A thin circuit film with soldered chips is strapped to the back of a finger, behind the nail. It needs a backing that keeps the solder joints from bending.

- Film: 11.7 mm along the finger × 10.8 across, 0.22 thick. Datum: its centre. The backing is bonded to its skin side and may not stand out past its edges.
- Solder pads reach to 0.6 mm from the film's edges, and all must be backed.
- Worst load: the finger pushes with 20 N, spread over 8 mm of the width, while the tallest chip rests on a table.
- Chip capacitors bear about 0.2% strain.
- The chips give off heat, which should spread over the skin.
- It touches damp skin, and a moving magnet is about 10 mm away.
- At most 0.5 mm thick; 100 a year.

Stiff, thin, heat-spreading and non-magnetic together point to aluminium. The 20 N gives 20 × 8 / 8 / 11.3 = 1.77 N·mm per mm of width. Alone, a 0.3 mm plate sees 6 × 1.77 / 0.3² = 118 MPa, below the 190 MPa at which 5052-H32 yields. At 0.2 mm it would see 265 MPa and stay bent.

Bonded with epoxy, film and plate bend as one and strain the parts less. I estimate 0.14% at the chips, still to be tested.

The plate is 11.3 × 10.4 mm. That is 0.2 inside the film all round, so no metal edge stands out, and still 0.4 past the outermost pads. Corners are rounded 0.5.

It is cut flat from strip, tumbled so that no burr meets film or skin, and anodised against sweat and as insulation toward the circuit.

CAD program (build123d, mm):

```python
"""Board stiffener. Anodised plate, bonded with epoxy under the chips and the solder pads. It keeps them flat under the strap, and spreads the chips' heat over the skin

x runs along the finger and y across it, both from the film's centre. z counts from the plate's skin side; the film lies on the top face.
"""

from build123d import *

FILM_R = 0.5
BOARD_L = 11.7
BOARD_NEAR, BOARD_FAR = 4.8, -6.0  # its edges, from the middle of the chips' field
STIFFENER_T, STIFFENER_INSET = 0.3, 0.2  # the plate's thickness, and how far it lies inside the film's edge
length = BOARD_L - 2 * STIFFENER_INSET
width = BOARD_NEAR - BOARD_FAR - 2 * STIFFENER_INSET
thickness = STIFFENER_T

with BuildPart() as pad:
    with BuildSketch():
        RectangleRounded(length, width, FILM_R)
    extrude(amount=thickness)

result = pad.part
```
